Where a thin sensor lead leaves a plastic cover, dust must stay out and the edge of the hole must not cut the sleeve. 5,000 a year.

Take the outer face of the cover as zero, at the hole's centre. The hole is 5.8 across in a wall 1.5 thick. The sleeve is soft, 4.8 across, and bends over to one side soon after it comes out. On the face there is 5 mm from the hole's centre to the cover's rear edge, 5.5 to its front edge, and plenty across. Inside the wall it is tight: the cover's floor is 3.2 behind the hole's axis, and a clamp plate 2.5 in front of it. Across, there are about 11 mm each way. The part has to go in from outside, by hand, and stay when the lead is moved.

Rubber can be pushed through the hole and then spring out behind the wall. I mould it in NBR, parted under its pad.

The spigot is 6.0 in a 5.8 hole, and its bore 4.6 on a 4.8 sleeve, so it is squeezed at both surfaces and no gap stays open. Its wall is 0.7.

It is held by barbs that reach 0.7 past the hole's edge. A full ring of them would be 3.6 in radius, and would hit both the cover's floor at 3.2 and the clamp at 2.5. So there are only two, one on each side across, where there is room, and each is 2.4 wide. They slope at 45° toward the inner end, to go in easily, and are square against the wall.

Outside, a pad 8.5 square and 0.8 thick covers the hole and stays inside the cover's edges. A tapered lip, 7 across at its foot and 1 high, supports the sleeve where it starts to bend.

The part in FreeCAD (millimetres):

```python
"""Encoder grommet. Origin on the cover's outer face, at the hole's centre; +z points out of the cover."""

import FreeCAD as App
import Part
from FreeCAD import Vector
from math import radians, tan

OUTLET_PAD = 8.5
OUTLET_PAD_T = 0.8
OUTLET_LIP_D = 7
OUTLET_LIP_H = 1
TAIL_SLEEVE_D = 4.8
COVER_WALL = 1.5
OUTLET_HOLE, OUTLET_SQUEEZE, BARB, BARB_L = 5.8, 0.1, 0.7, 1


def lean(height, draft):
    return abs(height) * tan(radians(draft))


def drafted(diameter, height, draft, foot):
    """A round boss or cored hole that narrows from its foot; a negative height hangs down."""
    return Part.makeCone(diameter / 2, diameter / 2 - lean(height, draft), abs(height), foot, Vector(0, 0, height))


pad = Part.makeBox(OUTLET_PAD, OUTLET_PAD, OUTLET_PAD_T, Vector(-OUTLET_PAD / 2, -OUTLET_PAD / 2, 0))
pad = pad.makeFillet(1, [e for e in pad.Edges if e.BoundBox.ZLength > OUTLET_PAD_T / 2])
lip = drafted(OUTLET_LIP_D, OUTLET_LIP_H, 10, Vector(0, 0, OUTLET_PAD_T))

# spigot, with a barb on each side that catches behind the wall
spigot = OUTLET_HOLE / 2 + OUTLET_SQUEEZE
neck = Part.makeCylinder(spigot, COVER_WALL, Vector(0, 0, -COVER_WALL))
tip = OUTLET_HOLE / 2 + BARB
y = -TAIL_SLEEVE_D / 4
bottom = -COVER_WALL - BARB_L
profile = Part.makePolygon([
    Vector(-tip, y, -COVER_WALL),
    Vector(tip, y, -COVER_WALL),
    Vector(tip - BARB_L, y, bottom),
    Vector(-tip + BARB_L, y, bottom),
    Vector(-tip, y, -COVER_WALL),
])
barbs = Part.Face(profile).extrude(Vector(0, TAIL_SLEEVE_D / 2, 0))

grommet = pad.multiFuse([lip, neck, barbs]).removeSplitter()
hole = Part.makeCylinder(
    TAIL_SLEEVE_D / 2 - OUTLET_SQUEEZE,
    OUTLET_PAD_T + OUTLET_LIP_H - bottom + 2,
    Vector(0, 0, bottom - 1),
)

result = grommet.cut(hole).removeSplitter()
Part.show(result)
```
